A floor robot's left drive wheel hangs on a trailing arm that also houses its gears. Design the arm, without its cover. Datum: pivot axis at the arm's inboard face; x to the axle, y up, z outboard; mm.

- Motor 24.4 × 30.8, face on z 0, body inboard; boss 6.4 × 1.5; M3 holes at y ±8.5.
- Swings 25° in a 28.9 bore, z −17.7 to −19.8; stopped at the top by a pad at y 17 (x 41.3 to 49.3, z 2 to 5), at the bottom by the end of the roof's slot.
- Gear pins 2 × 16 at x 17.1 and 34.2, from z −1.5. Gears 27.8 across start at z 1.9, 5.3 and, at x 51.3, 8.7.
- Bush 4 × 8 × 8 at x 51.3, from z −9.7, inside the wheel's 13.2 ring.
- Wheel: radius 32, inboard of z −0.8; hollow from radius 9 to 25 as far in as z −5.8.
- Cover at z 12.6; 2.2 screws at x 25.65 and 42.75, y ±14.6.
- Spring pulls 11.8 N toward the axle at x −3, y 24.5, z 7.2, through a slotted roof at y 17.8.
- Wheel load 14 N, torque 0.33 N m.
- 200,000 a year.

Gear centres, motor and pivot must keep their places to each other, so one moulding holds them all. PC-ABS is stiff and shrinks little.

The case is a tray with 1.6 mm walls and a height of 34 mm, which leaves over 1 mm between gears and walls and 0.8 mm under the roof. A sleeve grows inboard round the motor. Its stepped end, about 28.4 mm across, is the pivot journal, so the arm needs no separate bearing there.

The bush sits in a 12.4 mm boss that fits inside the wheel's ring. Six crush ribs grip it with 0.12 mm, because a plain moulded bore would need a closer tolerance. The pin holes are blind and chamfered, so the pins can't wander out inboard. With the same 1 mm of wall toward the wheel as above and below its pin, the first pin's boss would reach x 19.1, only 0.2 mm from the wheel's tread at x 19.3, and a moulded tread of this size can vary by as much, so it might rub. The boss therefore ends at x 18.6, which leaves 0.7 mm to the tread and 0.5 mm of wall beside the pin hole.

The spring's peg stands on a lug 6 mm wide and 4 mm thick. With about 11 mm of lever it bends at 11.8 × 11.3 / 24 = 5.6 MPa. The pull also lies 5.2 mm outboard of the lug's middle, and twists it at 11.8 × 5.2 / (0.231 × 6 × 4²) = 2.8 MPa. Together that is at most √(5.6² + 3 × 2.8²) = 7.4 MPa, low enough for a pull that never stops.

The part in build123d (millimetres):

```python
"""Left gear case."""

import functools
from build123d import *

ADD = Mode.ADD
CUT = Mode.SUBTRACT
DRAFT = 0.6
SMALL_PILOT = 1.75
WHEEL_W = 15
TRACK = 220
MODULE = 0.6
PINION = 12
WHEEL_TEETH = 45
MESH = MODULE * (PINION + WHEEL_TEETH) / 2
ARM = 3 * MESH
CASE_X = TRACK / 2 + WHEEL_W / 2 + 0.8
CASE_WALL, CASE_RIM, CASE_HALF = 1.6, 12.6, 17
GEAR_Z = (1.9, 5.3, 8.7)  # the three wheels' inner faces
CASE_SCREWS = [(1.5 * MESH, 14.6), (1.5 * MESH, -14.6), (2.5 * MESH, 14.6), (2.5 * MESH, -14.6)]
SLEEVE_D = 28.4
LUG_AT = (-3, 24.5)
LUG_END = 10.6
ANCHOR_D = 4.4


def oblong(x0, x1, y0, y1, r=0):
    with BuildSketch() as sketch:
        with Locations(((x0 + x1) / 2, (y0 + y1) / 2)):
            if r:
                RectangleRounded(abs(x1 - x0), abs(y1 - y0), r)
            else:
                Rectangle(abs(x1 - x0), abs(y1 - y0))
    return sketch.sketch


def discs(d, *places):
    with BuildSketch() as sketch:
        with Locations(*(places or [(0, 0)])):
            Circle(d / 2)
    return sketch.sketch


def figure(*corners):
    """A closed outline through (x, y) or (x, y, corner radius)."""
    points = [c[:2] for c in corners]
    if sum(a[0] * b[1] - a[1] * b[0] for a, b in zip(points, points[1:] + points[:1])) < 0:
        points.reverse()
    with BuildSketch() as sketch:
        Polygon(*points, align=None)
        for radius in sorted({c[2] for c in corners if len(c) > 2}):
            spots = [Vector(c[:2]) for c in corners if c[2:] == (radius,)]
            fillet([v for v in sketch.vertices() if any((Vector(v) - s).length < 1e-4 for s in spots)], radius)
    return sketch.sketch


def drawn(outline, start, end, mode=ADD, draft=DRAFT, along="z", pair=False):
    """Extrudes an outline, true at start, to end, its walls leaning in by the draft.
    Along x it is drawn in (y, z), along y in (x, z). pair adds its mirror image on the left."""
    plane, way = {"x": (Plane.YZ, 1), "y": (Plane.XZ, -1), "z": (Plane.XY, 1)}[along]
    solids = []
    for face in outline.faces():
        rise = Vector(0, 0, abs(end - start))
        solid = Solid.extrude_taper(face, rise, draft) if draft else Solid.extrude(face, rise)
        if (end - start) * way < 0:
            solid = solid.mirror(Plane.XY)
        solids.append(solid.moved(plane.offset(way * start).location))
    add(solids + [s.mirror(Plane.YZ) for s in solids if pair], mode=mode)


def straight(outline, start, end, mode=ADD, along="z", pair=False):
    """The same without draft: plates, pin holes and their bosses."""
    drawn(outline, start, end, mode, 0, along, pair)


def pilots(d, places, start, end):
    """Deep holes for thread-forming screws, which have their size a little way in."""
    drawn(discs(d + 0.08, *places), start, end, CUT)


def lead_in(d, places, z, way, size=0.4):
    """Chamfers the mouths of holes that run on from z, up or down."""
    drawn(discs(d + 2 * size, *places), z, z + way * size, CUT, draft=45)


BAY_X = TRACK / 2 - WHEEL_W / 2 - 1.8  # inner face of the wheel bay's inboard wall


def arm_outline(inset=0):
    nose, half = inset - 6.8, CASE_HALF - inset
    return figure((nose, 12.2 - inset, 5 - inset), (12, half, 20), (ARM + half, half, half - 0.1), (ARM + half, -half, half - 0.1), (12, -half, 20), (nose, inset - 12.2, 5 - inset))


MOTOR_D = 24.4
MOTOR_SCREWS = [(0, 8.5), (0, -8.5)]
GEAR_PINS = [(MESH, 0), (2 * MESH, 0)]
PIN_Z = -1.5
PIN_HOLE = 2.04
BUSH, BUSH_Z = (4, 8, 8), -9.7
SHAFT_D = 4


@functools.cache
def make_left_gear_case():
    u, v = LUG_AT
    with BuildPart() as case:
        drawn(arm_outline(), 0, CASE_RIM)
        straight(discs(SLEEVE_D + 2.2), 0, CASE_WALL)
        with BuildPart(mode=CUT):
            drawn(arm_outline(CASE_WALL), CASE_RIM, CASE_WALL)
            drawn(discs(4.6, *CASE_SCREWS), 0, CASE_RIM, CUT)
            for place, top in zip(GEAR_PINS, GEAR_Z):
                drawn(discs(5, place), 0, top - 0.15, CUT)
        drawn(figure((u - 3, 10), (u + 3, 12.5), (u + 3, v + 3, 2.9), (u - 3, v + 3, 2.9)), 0, 4)  # spring lug
        drawn(discs(ANCHOR_D + 0.1, LUG_AT), 3, LUG_END)
        pilots(SMALL_PILOT, [LUG_AT], LUG_END, 2)
        shoulder = CASE_X - BAY_X - 0.4
        drawn(discs(SLEEVE_D + 2.2), 0, -shoulder, draft=1)  # sleeve round the motor, the arm's inboard journal
        drawn(discs(SLEEVE_D + 0.1), 1 - shoulder, -shoulder - 3, draft=1.2)
        drawn(discs(MOTOR_D + 0.8), -shoulder - 3, 0, CUT, draft=1)
        drawn(discs(12.4, (ARM, 0)), 1, BUSH_Z + 0.1)
        straight(oblong(MESH - 3.6, MESH + 1.5, -2, 2, 1.2), 1, PIN_Z - 1.1)  # thinner toward the wheel, to clear its tread
        straight(discs(4.4, GEAR_PINS[1]), 1, PIN_Z - 1.1)
        with BuildPart(mode=CUT):  # six crush ribs grip the bush, which lies shut in between a shoulder and the wheel
            drawn(discs(BUSH[1] + 0.55, (ARM, 0)), BUSH_Z, BUSH_Z + BUSH[2])
            with Locations((ARM, 0)), PolarLocations(0, 6):
                drawn(figure((3.7, -0.2), (5, -1.2), (5, 1.2), (3.7, 0.2)), BUSH_Z + BUSH[2], BUSH_Z + 0.6, CUT)
            straight(discs(BUSH[1] - 0.12, (ARM, 0)), BUSH_Z, BUSH_Z + BUSH[2])
        straight(discs(SHAFT_D + 0.4, (ARM, 0)), BUSH_Z, CASE_WALL, CUT)
        straight(discs(6.5), 0, CASE_WALL, CUT)
        straight(discs(3.2, *MOTOR_SCREWS), 0, CASE_WALL, CUT)
        straight(discs(PIN_HOLE, *GEAR_PINS), PIN_Z - 0.05, CASE_RIM, CUT)
        for place, top in zip(GEAR_PINS, GEAR_Z):
            lead_in(PIN_HOLE, [place], top - 0.15, -1)
        pilots(SMALL_PILOT, CASE_SCREWS, CASE_RIM, CASE_WALL)
    return case.part


result = make_left_gear_case()
```
